A tracking camera follows a hand-fed drill by three reflective spheres, 12 mm across, on M3 threads 3 mm long. The frame that holds them sits on an 11 mm post, fixed by one M3 screw in the middle and clocked by two 2 mm dowels, 7.2 mm apart, that stand out 3 mm. The three distances between the spheres must differ by at least 4 mm, and no sphere may lie more than 45 mm from the post. The frame rides on the moving slide, so it should be light. In the slide's 40 mm of feed it passes under a larger, fixed frame with four spheres of its own, whose arms lie 3 mm over the tops of these three. Five a year.

To tell the spheres apart, the camera needs a lopsided triangle. Arms of 30 mm at 170°, 34 mm at 5° and 34 mm at −68° give sides of 40.4, 56.0 and 63.5 mm. They differ by 7.4 mm or more, well over the 4 mm asked. The short side is the price of a compact frame: it limits how finely the angle can be read.

The angles keep the spheres in the camera's sight. On an arm of 18 mm at 90°, which would make a smaller frame, a sphere seen square on would be partly hidden by the fixed frame from 11 mm of feed to the end. In that view the three spheres stay 11 mm or more clear of the fixed frame through the whole feed.

The frame is milled from 3 mm 7075 plate, which matches the spheres' thread length. Arms 4 mm wide end in 6 mm eyes, leaving 1.5 mm of metal round each M3 thread. Blends of 3.2 mm join arms, eyes and the 12 mm hub. A 3.4 mm hole takes the screw, and two holes 0.03 mm over the dowels' size set the angle.

The dowels also let the frame go on half a turn round or upside down, and the camera would then misplace the drill. So a dimple, 2 mm across and 0.5 mm deep, marks the −68° arm's upper face: the frame is fitted with the mark up and that arm toward the drill bit. The screw's head, 5.5 mm across, reaches 0.15 mm over the dowels. Where these stand out 3 mm, their ends are level with the plate, and one that stands proud would keep the frame loose. The post's designer is therefore asked for dowels 14 mm long instead of 16, set to stand out 2 mm at the frame: their ends then lie 1 mm under the head. That leaves 2 mm at the other end of the 10 mm post.

The model, in build123d:

```python
"""Small star."""

import math
from functools import cache
from build123d import *

PIN_LOOSE = 0.03
THREAD_PITCH = {1.6: 0.35, 2: 0.4, 2.5: 0.45, 3: 0.5, 4: 0.7, 5: 0.8, 6: 1, 10: 1.5, 12: 1, 16: 1.5}
CLEARANCE = {1.6: 1.8, 2: 2.4, 2.5: 2.9, 3: 3.4, 4: 4.5, 5: 5.5, 6: 6.6}
UP, DOWN = (0, 0, 1), (0, 0, -1)
STAR_PIN = 2
SMALL_POST_PINS = 7.2
SMALL_STAR_T = 3
SMALL_POST_OD = 11
SMALL_ARMS = [(170, 30), (5, 34), (-68, 34)]  # angle, length: their spheres stay clear of the fixed frame in the camera's view
ARM_MARK = (2, 0.5, 17)  # diameter, depth and way from the middle; on the last arm, which points toward the drill bit


def polar(radius, angle):
    return radius * math.cos(math.radians(angle)), radius * math.sin(math.radians(angle))


def bolt_circle(diameter, angles, z, first=0, centre=(0, 0)):
    """Points on a circle; angles is their count or their list."""
    if isinstance(angles, int):
        angles = [first + k * 360 / angles for k in range(angles)]
    return [(centre[0] + polar(diameter / 2, a)[0], centre[1] + polar(diameter / 2, a)[1], z) for a in angles]


def mouths(points, way):
    return Locations(*[Plane(p, z_dir=way).location for p in points])


def drilled(points, way, diameter, depth, mode=Mode.SUBTRACT):
    with mouths(points, way):
        Cylinder(diameter / 2, depth, align=(Align.CENTER, Align.CENTER, Align.MIN), mode=mode)


def tapped(points, way, size, depth, through=False):
    """Threads at the major diameter; a blind one has its core drilled on past the tap."""
    drilled(points, way, size, depth)
    if not through:
        drilled(points, way, size - THREAD_PITCH[size], depth + 2.5 * THREAD_PITCH[size])


def post_pins(spacing, centre, z):
    return bolt_circle(spacing, 2, z, 90, centre)


def star(arms, hub, width, eye, thickness, blend, edge=0):
    with BuildSketch() as outline:
        Circle(hub / 2)
        for angle, length in arms:
            with PolarLocations(length / 2, 1, angle):
                Rectangle(length, width)
        fillet([v for v in outline.vertices() if abs(math.hypot(v.X, v.Y) - hub / 2) < 0.01 and abs(v.Y) > 0.01], blend)
        with Locations(*[polar(length, angle) for angle, length in arms]):
            Circle(eye / 2)
        necks = [v for v in outline.vertices() for angle, length in arms if abs(math.dist((v.X, v.Y), polar(length, angle)) - eye / 2) < 0.01 and math.hypot(v.X, v.Y) < length - eye / 4
                 and abs(abs(Vector(v).cross(Vector(*polar(1, angle))).Z) - width / 2) < 0.01]
        fillet(necks, blend)
    plate = extrude(outline.sketch, amount=thickness)
    if edge:
        fillet(plate.edges().filter_by(Axis.Z, reverse=True), edge)
    tapped([(*polar(length, angle), 0) for angle, length in arms], UP, 3, thickness, through=True)


@cache
def make_small_star():
    with BuildPart() as frame:
        star(SMALL_ARMS, SMALL_POST_OD + 1, 4, 6, SMALL_STAR_T, 3.2)
        drilled([(0, 0, 0)], UP, CLEARANCE[3], SMALL_STAR_T)
        drilled(post_pins(SMALL_POST_PINS, (0, 0), 0), UP, STAR_PIN + PIN_LOOSE, SMALL_STAR_T)
        drilled([(*polar(ARM_MARK[2], SMALL_ARMS[-1][0]), SMALL_STAR_T)], DOWN, *ARM_MARK[:2])  # this face goes up
    return frame.part


result = make_small_star()
```
